- A drone's battery plugs into a socket at the bottom of an open well, where rain collects and drains. This part stops water from following the socket's leads down to the electronics.
- Datum: centre of the socket.
- Below: a nylon plinth, 54 × 17 mm with 2 mm corners.
- Above: the socket's flange, of the same outline.
- The socket's tail, 30 × 8 mm, passes down through the middle.
- Two M3 screws at x = ±22 mm pull the flange down.
- The flange must finish 1.2 mm above the plinth, which sets how deep the battery's contacts engage.
- 0 to 40 °C, wet, some spray residue.
- Yearly need: 150.

The finished gap of 1.2 mm settles the thickness: 1.5 mm sheet is squeezed by a fifth, enough to seal without bowing the flange between two small screws. EPDM stands water and weather.

The outline matches the plinth, 54 × 17 mm, to use all of its width. The window is 30.4 × 8.4 mm, so the tail passes with 0.2 mm a side and doesn't drag the rubber down as the socket goes in. That leaves 4.3 mm of sealing width along the long sides.

The screw holes are 3.2 mm. Each has 5.2 mm of rubber towards the window and 3.4 mm towards the end, so the screws are sealed too.

The part is flat, and a laser cuts it from sheet with no tool to pay for.

The model, in CadQuery:

```python
"""Dock gasket. Under the dock's socket"""

import cadquery as cq

SOCKET_SCREW_X = 22
DOCK_GASKET_T = 1.5
DOCK_BASE = (54, 17)
DOCK_TAIL = (30, 8)

gasket = cq.Workplane("XY").box(*DOCK_BASE, DOCK_GASKET_T, centered=(True, True, False)).edges("|Z").fillet(2)
tail = (
    cq.Workplane("XY")
    .box(DOCK_TAIL[0] + 0.4, DOCK_TAIL[1] + 0.4, DOCK_GASKET_T, centered=(True, True, False))
    .edges("|Z")
    .fillet(2)
)
screws = (
    cq.Workplane("XY")
    .pushPoints([(SOCKET_SCREW_X, 0), (-SOCKET_SCREW_X, 0)])
    .circle(3.2 / 2)
    .extrude(DOCK_GASKET_T)
)

result = gasket.cut(tail).cut(screws)
```
